- Carries the electronics inside a sealed underwater hull and leads their heat to the hull's end ring.
- Datum: the ring's inner face and the hull's axis; forward is plus.
- Ring: bears from 40 to 47.5 mm radius. Two M3 holes at 43.5 mm radius, 15° either side of straight down.
- Hull bore 96 mm; a motor stands 113 mm forward.
- Power board: 66 × 100 mm, from +6 to +106, with its underside 14 mm below the axis. Six M3 fixings at 29 mm either side, at +28, +64 and +102. A gap pad 3 mm thick when pressed lies under its hot parts.
- Heat: 13 W, centred 60 mm forward. Water up to 30 °C.
- Boards weigh about 0.2 kg. Shocks of 20 g.
- Leads pass through the ring's upper half.
- 300 a year.

Heat decides this part. A flat deck with one flange gives it a short metal path, and both come from a single laser-cut, once-bent sheet. 5052 bends without cracking and conducts well.

The sheet is 3 mm thick and 70 mm wide. From the pad's middle, round the bend and down the flange to where it meets the ring, the path is about 70 mm, and the rise is 13 × 0.07 / (138 × 0.07 × 0.003) = 31 K. The dry joint, about 6 cm² at roughly 3 cm² K/W, adds 13 × 3 / 6 = 6.5 K. With the ring at the warmest water's 30 °C, the deck reaches about 68 °C. The deck's top lies 17 mm below the axis, just the pad's 3 mm under the board. It ends at +108, 5 mm short of the motor.

The flange is bent down and rounded to 47.5 mm radius. It touches the ring along its lower arc only, which leaves the upper half free for leads. Two 3.4 mm holes take its screws.

Six 4.2 mm holes hold pressed-in standoffs for the board. Under a 20 g shock, 0.2 kg at 54 mm bends the 70 × 3 mm section with about 20 MPa.

The part in CadQuery (millimetres):

```python
"""Board tray."""

import math
import cadquery as cq

CLEAR = {1.6: 1.8, 2: 2.2, 2.5: 2.7, 3: 3.4, 4: 4.5}
HULL_END = 95
RING_SPIGOT = 11
RING_HOLES = [(43.5 * math.cos(math.radians(a)), 43.5 * math.sin(math.radians(a))) for a in (75, 105, 255, 285)]
FRAME_R = 47.5
TRAY_T, TRAY_BEND, TRAY_W, TRAY_L, TRAY_DROP = 3, 3, 70, 108, 17
TRAY_Y = HULL_END - RING_SPIGOT
CLINCH_D = 4.2
BOARD_FRONT = -22
BOARD_HOLES = [(x, y) for y in (4, 42, 78) for x in (29, -29)]  # from the power board's front edge

BEND_OUT = TRAY_BEND + TRAY_T
FLANGE_TOP = -TRAY_DROP - BEND_OUT


def tray_deck():
    """y = 0 is the face that seats on the hull's end ring; forward is minus y. The bend down to the flange is included."""
    return (
        cq.Workplane("YZ")
        .moveTo(-TRAY_L, -TRAY_DROP)
        .lineTo(-BEND_OUT, -TRAY_DROP)
        .radiusArc((0, FLANGE_TOP), BEND_OUT)
        .lineTo(-TRAY_T, FLANGE_TOP)
        .radiusArc((-BEND_OUT, -TRAY_DROP - TRAY_T), -TRAY_BEND)
        .lineTo(-TRAY_L, -TRAY_DROP - TRAY_T)
        .close()
        .extrude(TRAY_W / 2, both=True)
        .edges("|Z")
        .fillet(4)
        .copyWorkplane(cq.Workplane("XY", origin=(0, BOARD_FRONT - TRAY_Y, -TRAY_DROP)))
        .pushPoints(BOARD_HOLES)
        .hole(CLINCH_D, TRAY_T)
    )


def tray_flange():
    """The origin is the hull's axis."""
    side = -math.sqrt(FRAME_R**2 - (TRAY_W / 2) ** 2)
    return (
        cq.Workplane("XZ")
        .moveTo(-TRAY_W / 2, FLANGE_TOP)
        .lineTo(TRAY_W / 2, FLANGE_TOP)
        .lineTo(TRAY_W / 2, side)
        .threePointArc((0, -FRAME_R), (-TRAY_W / 2, side))
        .close()
        .pushPoints(RING_HOLES[2:])
        .circle(CLEAR[3] / 2)
        .extrude(TRAY_T)
    )


result = tray_deck().union(tray_flange())
```
